- Holds the cables that run forward through a lifting robot, so that they cannot sag into its crankshaft.
- Datum: robot's centreline, x from the wheel axle. It bridges two bearing blocks 31.75 thick, centred 104.4 mm to each side, with flat tops at one height and an M5 thread in each at x 169.
- Eight or so cables, 3 to 8 mm thick, run fore and aft across it, most of them 50 to 80 mm off the centreline.
- A guide post 20 mm thick slides up and down at x 146.25 on both sides. A crossbeam comes down to 23 mm above the blocks' tops.
- A fitter may pull on it with 100 N.
- 600 a year, indoors.

The cables only need something firm to be tied to, so this is a flat bar with slots: 16 wide, 233 long, laser cut from 4.76 mm S355 and zinc plated.

Seven slots of 14 × 5 at 24 mm pitch take ordinary cable ties. They spread over 158 mm, so each cable can be tied close to where it runs.

The fitter's pull sets the thickness. 100 N in the middle of a 209 mm span is 5.2 N m; across a slot, 11 mm of width is left, and the stress is about 126 MPa. In 1.9 mm sheet it would be near 800 MPa, and the bar would stay bent.

At 16 wide it passes the guide posts with nearly 5 mm to spare. Lying flat, it leaves 18 mm under the crossbeam, room for the thickest cable and its tie.

The part in CadQuery (millimetres):

```python
"""Loom bar. The cables to the nose are tied to it, clear of the crankshaft and the crossbeam.

The origin is under the bar's middle: on the robot's centreline, 169 ahead of the wheel axle, level with the blocks' tops. y runs across the robot.
"""

import cadquery as cq

BUSH_T = 1.5
END_PLAY = 0.5
THRUST = BUSH_T + END_PLAY  # between two faces that have a bush's flange between them
BELL_Y = 168
LINK_T = 12.7
INNER_Y = BELL_Y - THRUST - LINK_T
CRANK_T = 28
CRANK_BOSS = 3
CRANK_OUT = INNER_Y - THRUST
CHEEK_T, CHEEK_OUT = 31.75, CRANK_OUT - CRANK_T - CRANK_BOSS
CHEEK_MID = CHEEK_OUT - CHEEK_T / 2
STRAP_T = 4.76
LOOM_BAR_W = 16

result = (
    cq.Workplane("XY")
    .box(LOOM_BAR_W, 2 * CHEEK_MID + 24, STRAP_T, centered=(True, True, False))
    .edges("|Z")
    .fillet(4)
    .faces(">Z")
    .workplane(origin=(0, 0, 0))
    .rarray(1, 24, 1, 7)
    .slot2D(14, 5, 90)
    .cutThruAll()
    .faces(">Z")
    .workplane(origin=(0, 0, 0))
    .rarray(1, 2 * CHEEK_MID, 1, 2)
    .hole(5.5)
)
```
